Each motor housing of a toy quadcopter is split level into an upper and a lower half, and this bright cap on its outer side must hold the halves together. Measured outward from the motor axis, a flat round seat of 5.5 mm lies at 4.5 mm, and from it a peg, also split between the halves, reaches to 7 mm; it is 3 mm across and 3.2 mm over four narrow ribs, held to ±0.035 mm. Struts on either side leave 7 mm between them, a bad landing pries the halves apart with about 5 N, and 800,000 caps are needed a year.

The cap works as a ferrule: pressed over both halves of the peg, it keeps them from parting. It is ABS, injection moulded, since that plates bright.

The bore is 3.1 mm, 0.1 mm under the size over the ribs. Held to ±0.035 mm like the peg, it keeps at least 0.1 - 0.07 = 0.03 mm of grip. The narrow ribs give way first and spare the plated cap. A 0.3 mm lead-in at the rim starts it straight.

Behind the lead-in, the wall round the bore is at least 0.95 mm thick. Over the 2.2 mm of bore that covers the peg, 5 N stresses it by 5 / (2 x 0.95 x 2.2) = 1.2 MPa.

The bore is 2.7 mm deep, so the rim reaches the seat before the peg bottoms. Outside, the cap tapers from 5.3 to 4.9 mm over 3.7 mm. That fits within the seat and between the struts, and the rounded end keeps a 1 mm wall.

The part in CadQuery (millimetres):

```python
"""Pod cap. Its end face lies on z = 0."""

import cadquery as cq

WALL = 1
CAP_SEAT = 4.5
CAP_END = 8.2
CAP_D, CAP_END_D, CAP_EDGE = 5.3, 4.9, 0.5
CAP_L = CAP_END - CAP_SEAT
CAP_BORE = 3.1

bore = (
    cq.Workplane("XZ")
    .polyline([(0, -WALL), (CAP_BORE / 2, -WALL), (CAP_BORE / 2, 0.3 - CAP_L), (CAP_BORE / 2 + 0.3, -CAP_L), (0, -CAP_L)])
    .close()
    .revolve(360, (0, 0), (0, 1))
)

cap = (
    cq.Workplane("XZ")
    .polyline([(0, 0), (CAP_END_D / 2, 0), (CAP_D / 2, -CAP_L), (0, -CAP_L)])
    .close()
    .revolve(360, (0, 0), (0, 1))
    .faces(">Z")
    .edges()
    .fillet(CAP_EDGE)
    .cut(bore)
)

result = cap
```
